At both ends of a 230 V three-phase stator, the coils of the three phases turn back in rings, one inside another. This part keeps the innermost phase from touching the middle one.

Heights are from the end face of the core:
- The bundle of coils runs from 2.5 to 22.5 mm high, between radii 30.5 and 47 mm.
- The boundary between the two phases is at radius 36 mm.
- Up to about 6 mm, wires cross the boundary on their way out of the slots.
- It is slipped in endways between the wound coils, then varnished with them.
- It must insulate the full supply voltage at 120 °C and take little space.
- One at each end: 40,000 a year.

The boundary is a circle, so the barrier is a simple band. I cut a strip of polyester film and curl it until its ends lap. The film is limp enough to follow uneven coils, and the varnish then fixes it.

At 0.25 mm thick it insulates 230 V with a wide margin and costs the winding almost no room. Its middle lies at 36 mm radius, which puts it 71.75 mm inside and 72.25 mm outside.

The band is 16 mm high. Set level with the outer end of the coils at 22.5 mm, it starts 6.5 mm from the core, just above the place where wires leave the slots and have to cross. A taller band would be caught by those wires and crease as it went in.

The part in CadQuery (millimetres):

```python
"""Inner phase paper, drawn as a closed ring without its lap.

z = 0 is the edge nearer the core, 6.5 mm from the core's end face.
"""

import cadquery as cq

LINER_T = 0.25
PAPER_H, PAPER_R = 16, (36, 41)


def tube(outside, bore, length):
    return cq.Workplane("XY").circle(outside / 2).circle(bore / 2).extrude(length)


def make_phase_paper(radius):
    """Two of them part the three phases in an end turn."""
    return tube(2 * radius + LINER_T, 2 * radius - LINER_T, PAPER_H)


inner_paper = make_phase_paper(PAPER_R[0])

result = inner_paper
```
